This body carries a telescope's sliding focus tube on the outside of a 454 mm shell; 300 a year. Heights count from the shell along the focus tube, which is 58 mm across, with a flat 27.8 mm off its axis; its collar must come to rest at 56 mm. A 4 mm steel shaft crosses the flat at 34 mm, square to the focus tube, and is pushed against it with 150 N by an M8 screw. Knobs sit at faces 82 mm apart, and a reducer with an M12 thread 10 mm long screws into one of them. Opposite the shaft the focus tube runs on four ball bearings, 7 mm across and 3 mm wide on 3 x 20 mm pins, 50 degrees either side and at 19 and 49 mm. An M4 screw locks it. Four M4 screws hold the body to the shell, 48 mm either way along it and 10 degrees round it. It works outdoors and carries 1 kg eyepieces.

A curved foot, a round barrel and a thick cheek for the shaft would waste much of a solid block. I sand cast the body in A356 and machine only the working faces.

The shaft's height is midway between the bearings, so the 150 N divides evenly: 150 / (2 x sin 40°) = 117 N on each side, 58 N a bearing. The bore is 59 mm, so the focus tube runs only on its bearings and the shaft.

Each pair of bearings sits in a well of 8.2 mm drilled down from the top. A bearing's corners span 7.6 mm, which leaves 0.3 mm all round and about 3 mm of wall outside. The pin holes are 2.98 mm for a press fit and start on milled spot faces, since a drill would wander on the round casting.

The shaft's hole is 4.4 mm, so the pressure screw can move the shaft. The foot is 110 x 104 mm and 11 mm thick. Two of the M4 screws stand close beside the cheek: a button head is 7.6 mm across and would clear the cheek's rough side by only 0.3 mm, which sand casting doesn't hold. Those two holes therefore have a 10 mm spot face, cut 0.5 mm into the foot and 0.9 mm into the cheek's side, which leaves 1.2 mm round the head.

The part in CadQuery (millimetres):

```python
"""Focuser body."""

import cadquery as cq

PITCH = {3: 0.5, 4: 0.7, 5: 0.8, 6: 1, 8: 1.25, 10: 1.5, 12: 1.75}
CLEAR = {3: 3.4, 4: 4.5, 5: 5.5, 6: 6.6, 8: 9}
DRAFT, STOCK = 2, 1.5  # draft on castings and mouldings, and stock for machining
TUBE_R = 227
BASE_L, BASE_W, BASE_T, BODY_H, BODY_BORE, CHEEK_X, CHEEK_Y = 110, 104, 11, 56, 59, 41, 47
DRAW_D = 58
DRAW_FLAT = 27.8
SHAFT_D = 4
SHAFT_H = 34
SHAFT_Y = DRAW_FLAT + SHAFT_D / 2 - 0.03  # the M8 screw presses the shaft into the flat
SHAFT_HOLE = 4.4
REDUCER_THREAD = 10
ROLLER_R, ROLLER_ANGLES, ROLLER_HEIGHTS, ROLLER_WELL, ROLLER_HOLE = DRAW_D / 2 + 3.5, (220, 320), (19, 49), 8.2, 2.98
ROLLER_SPOT_D, ROLLER_SPOT_AT, ROLLER_HOLE_DEPTH = 5, 16, 25.5  # each pin hole starts on a spot face, so far from its roller
SCREW_SPOT_D, SCREW_SPOT_DEPTH = 10, 0.5  # makes room for the screw heads beside the cheek's rough side


def at(point, way=(0, 0, 1)):
    """A place whose z points that way."""
    return cq.Location(cq.Plane(point, normal=way))


def about(axis, angle):
    """A turn about an axis through the origin."""
    return cq.Location((0, 0, 0), axis, angle)


FOCUS_SHAFT = at((-CHEEK_X, SHAFT_Y, SHAFT_H), (-1, 0, 0))
FOCUSER_SCREWS = [
    at((x, 0, -TUBE_R)) * about((1, 0, 0), a) * at((0, 0, TUBE_R + BASE_T)) for x in (-48, 48) for a in (-10, 10)
]
ROLLER_SPOTS = [
    about((0, 0, 1), a) * at((ROLLER_R, s * ROLLER_SPOT_AT, h), (0, s, 0))
    for a, s in zip(ROLLER_ANGLES, (1, -1))
    for h in ROLLER_HEIGHTS
]
TENSION, FOCUS_LOCK = (at((0, CHEEK_Y + 1, h), (0, 1, 0)) for h in (SHAFT_H, BODY_H - 7))


def turned(*corners):
    """Revolves a half section of corners (diameter, z) about Z."""
    section = cq.Workplane("XZ").polyline([(d / 2, z) for d, z in corners]).close()
    return section.revolve(360, (0, 0, 0), (0, 1, 0))


def cut_at(body, places, tool):
    """Cuts the tool from the body at each place."""
    for place in places:
        body = body.cut(tool.val().moved(place))
    return body


def drilled(body, places, d, depth):
    """A hole down from each place."""
    return cut_at(body, places, turned((0, 0.5), (d, 0.5), (d, -depth), (0, -depth - 0.3 * d)))


def tapped(body, places, d, depth):
    """A blind thread down from each place; its core is drilled three pitches deeper."""
    core, deep = d - PITCH[d], depth + 3 * PITCH[d]
    tool = turned((0, 0.5), (d, 0.5), (d, -depth), (core, -depth), (core, -deep), (0, -deep - 0.3 * core))
    return cut_at(body, places, tool)


def focuser_casting():
    parting, top = 3, BODY_H + STOCK
    plate = cq.Sketch().rect(BASE_L, BASE_W).vertices().fillet(6).reset()
    base = cq.Workplane(origin=(0, 0, parting)).placeSketch(plate)
    saddle = (
        cq.Workplane("YZ", origin=(-BASE_L, 0, -TUBE_R))
        .circle(TUBE_R + BASE_T)
        .circle(TUBE_R)
        .extrude(2 * BASE_L)
    )
    casting = base.extrude(BASE_T, taper=DRAFT).union(base.extrude(-BASE_T, taper=DRAFT)).intersect(saddle)

    barrel = turned((0, parting), (90.5, parting), (90, BASE_T - 3), (80.5, BASE_T + 5), (79, top), (0, top))
    barrel = barrel.edges("%CIRCLE").edges(">>Z[-2]").fillet(10)

    x = CHEEK_X + STOCK + 1.5
    cheeks = (
        cq.Sketch()
        .push([(0, (12 + CHEEK_Y + 1) / 2)])
        .rect(2 * x, CHEEK_Y + 1 - 12)
        .reset()
        .vertices("<Y")
        .fillet(4)
        .reset()
        .vertices(">Y")
        .fillet(6)
        .reset()
    )
    block = cq.Workplane(origin=(0, 0, parting)).placeSketch(cheeks).extrude(top - parting, taper=DRAFT / 2)

    core = turned((0, -9), (BODY_BORE - 4, -9), (BODY_BORE - 5.5, parting), (BODY_BORE - 2.5, top), (0, top))
    return casting.union(barrel).union(block).cut(core)


body = (
    focuser_casting()
    .cut(cq.Workplane(origin=(0, 0, BODY_H)).box(BASE_L, BASE_W, 2 * STOCK, centered=(True, True, False)))
    .cut(cq.Workplane(origin=(0, 0, -BODY_H)).circle(BODY_BORE / 2).extrude(3 * BODY_H))
)
for x in (-CHEEK_X - 5, CHEEK_X + 5):
    body = body.cut(cq.Workplane(origin=(x, 0, BASE_T + 1)).box(10, BASE_W, BODY_H, centered=(True, True, False)))

body = drilled(
    body, [about((0, 0, 1), a) * at((ROLLER_R, 0, BODY_H)) for a in ROLLER_ANGLES], ROLLER_WELL, BODY_H - BASE_T
)
body = cut_at(body, ROLLER_SPOTS, cq.Workplane().circle(ROLLER_SPOT_D / 2).extrude(15))
body = drilled(body, ROLLER_SPOTS, ROLLER_HOLE, ROLLER_HOLE_DEPTH)
body = drilled(body, [FOCUS_SHAFT], SHAFT_HOLE, 2 * CHEEK_X)
body = tapped(body, [FOCUS_SHAFT], 12, REDUCER_THREAD + 3)
body = drilled(body, [TENSION], 8, CHEEK_Y + 1 - SHAFT_Y + 4)
body = drilled(body, [FOCUS_LOCK], 4, CHEEK_Y + 1 - SHAFT_Y + 4)
screw_spot = cq.Workplane(origin=(0, 0, -SCREW_SPOT_DEPTH)).circle(SCREW_SPOT_D / 2).extrude(15)
body = cut_at(body, FOCUSER_SCREWS[::2], screw_spot)  # only the two beside the cheek
body = drilled(body, FOCUSER_SCREWS, CLEAR[4], BASE_T)

result = body
```
